- Connects a spray nozzle to the stem above it and houses the anti-drip valve.
- Datum: the face that meets the stem's sealing ring (17 x 12 x 1.5 mm).
- Stem: M12 x 1.5 socket, threaded 11 mm deep from its end face, which lies 1.5 mm above the datum.
- Valve: body 8.6 mm across and 18 mm long, pushed in from below. Its 14.1 mm flange is squeezed between this part's lower end, 25.5 mm below the datum, and the nozzle.
- Nozzle: M16 x 1.5 internal thread; its rim comes up to 16 mm below the datum.
- In two of the nine on each boom, a 6 mm tube is pushed in from above and must stay put.
- Pressure 3.5 bar; crop chemicals; tightened with a spanner.
- 9,000 a year.

Two threads, a bore and a sealing face on one axis make this a turned part. Aluminium 6061-T6 cuts fast and, anodised, stands the chemicals. Threads in metal also survive repeated tightening better than plastic ones.

The M12 end stands 10 mm above the datum, so 8.5 mm of it enters the 11 mm socket, past the sealing ring. Both threads start with a 2.5 mm undercut, so the faces close fully. The thinnest wall, at the upper undercut, is still 1.95 mm.

Below the datum come a 21 mm hexagon, 7.5 mm high and milled after turning, and a plain 31 mm ring. The ring ends 15.5 mm down, 0.5 mm short of the nozzle's rim, so that tightening squeezes the valve's flange and not the rim.

From below, a 9 mm bore runs 20 mm deep for the 18 mm valve. The rest is 6 mm, which grips the tube where one is fitted.

The model, in build123d:

```python
"""Nozzle collar. Heights (z) count from the boom's axis; the datum face lies at z = -43.5."""

import math
from build123d import *

STEM_END = -42
STEM_THREAD = 12
RING_T = 1.5
COLLAR_TOP, COLLAR_RING, COLLAR_BASE, COLLAR_END = STEM_END - RING_T, -51, -59, -69
CONE_THREAD = 16
COLLAR_R = 15.5
COLLAR_WAIST = 12
COLLAR_FLATS = 21
COLLAR_BORE = 6
CUT = Mode.SUBTRACT


def tan(degrees):
    return math.tan(math.radians(degrees))


def anticlockwise(points):
    area = sum(a[0] * b[1] - a[1] * b[0] for a, b in zip(points, [*points[1:], points[0]]))
    return list(points if area > 0 else points[::-1])


def shape(points, plane=Plane.XY, corner=0):
    """A sketch through the points, with rounded corners."""
    with BuildSketch(plane) as sketch:
        Polygon(*anticlockwise(points), align=None)
        if corner:
            fillet(sketch.vertices(), corner)
    return sketch.sketch


def level(z):
    return Plane.XY.offset(z)


def half_section(points):
    """Radius and height, to revolve about z."""
    return shape(points, Plane.XZ)


top, neck, low, bore = COLLAR_TOP + 10, STEM_THREAD / 2, CONE_THREAD / 2, COLLAR_BORE / 2
with BuildPart() as collar:
    revolve(half_section([(bore, top), (neck - 1, top), (neck, top - 1), (neck, COLLAR_TOP + 2.5), (neck - 1.05, COLLAR_TOP + 2.5), (neck - 1.05, COLLAR_TOP), (COLLAR_WAIST - 1, COLLAR_TOP), (COLLAR_WAIST, COLLAR_TOP - 1), (COLLAR_WAIST, COLLAR_RING),
                          (COLLAR_R - 1, COLLAR_RING), (COLLAR_R, COLLAR_RING - 1), (COLLAR_R, COLLAR_BASE + 2), (COLLAR_R - 2, COLLAR_BASE), (low - 1.05, COLLAR_BASE), (low - 1.05, COLLAR_BASE - 2.5), (low, COLLAR_BASE - 2.5),
                          (low, COLLAR_END + 1), (low - 1, COLLAR_END), (4.5, COLLAR_END), (4.5, COLLAR_END + 20), (bore, COLLAR_END + 20 + (4.5 - bore) / tan(59))]))
    with BuildSketch(level(COLLAR_RING)):
        Circle(COLLAR_R)
        RegularPolygon(COLLAR_FLATS / 2, 6, major_radius=False, mode=CUT)
    extrude(amount=COLLAR_TOP - COLLAR_RING, mode=CUT)

result = collar.part
```
